- The pin on which a drone's folding arm swings by hand. It must come out for an arm change.
- Datum: z = 0 on the fork's upper face; the axis is vertical.
- Fork: reamed 8 mm holes through two cheeks, from z = 0 to -7.5 and from z = -48.5 to -52. Round the upper hole is a flat land 15 mm across.
- Under the lower hole, a round recess 12.6 mm across runs from z = -52 to the fork's underside at z = -56. Nothing may stand out below that.
- Between the cheeks: two plastic bushes of 8 mm bore, each 10 mm long, centred at z = -12.6 and -43.4.
- Load: a power unit of 1.4 kg at most, 492 mm from the axis, 6.8 N m across the pin. In flight a separate lock carries the arm.
- Wet with spray and fertiliser.
- 18,000 a year.

The bending is small. The cheeks react 6.8 N m with about 146 N each, 9 mm from the bush's middle, which makes 1.3 N m in the pin. A 7.95 mm pin with a 4.2 mm bore has 45 mm3, so the stress is about 30 MPa. Anodised 7075-T6 has ample strength, resists the spray and gives the plastic bushes a hard surface.

A 14 mm head, 1.5 mm thick, rests on the land. The shank is 52 mm long and ends level with the recess's floor. There it is tapped M5 for 13 mm, so that a collared screw sits inside the recess and keeps the pin in.

The pin would turn with that screw, so the head has a 5 mm hexagon socket, 4 mm deep, for a second key. A round pilot below it gives the broach's chips somewhere to go. The socket is broached; the rest is turned from bar in two set-ups.

The model, in OpenSCAD:

```openscad
// Pivot pin. z = 0 under the head.

$fn = 96;
eps = 0.01;

cheek_top = 28;
pin_d = 8;
pin_play = 0.05;
pin_head_d = 14;
pin_head_h = 1.5;
pin_end = -24;
pin_bore = 4.2;
pin_tap_depth = 13;
pin_key = 5;  // a hexagon key holds the pin while its screw is turned
pin_key_depth = 4;
pin_pilot = [5.1, 5.5];  // diameter, depth

r = (pin_d - pin_play) / 2;
head = pin_head_d / 2;
length = cheek_top - pin_end;

// key is the size across the flats
module key_socket(key, top, depth) {
    translate([0, 0, top - depth])
        cylinder(r = key / 2 / cos(30), h = depth + eps, $fn = 6);
}

module pin() {
    difference() {
        rotate_extrude()
            polygon([
                [0, -length],
                [r - 0.4, -length],
                [r, 0.4 - length],
                [r, 0],
                [head, 0],
                [head, pin_head_h - 0.5],
                [head - 0.5, pin_head_h],
                [0, pin_head_h]
            ]);

        cylinder(d = pin_bore, h = 2 * length, center = true);

        translate([0, 0, -length - eps])
            cylinder(d = 5, h = pin_tap_depth + eps);  // M5

        translate([0, 0, pin_head_h - pin_pilot[1]])
            cylinder(d = pin_pilot[0], h = pin_pilot[1] + eps);

        key_socket(pin_key, pin_head_h, pin_key_depth);
    }
}

pin();
```
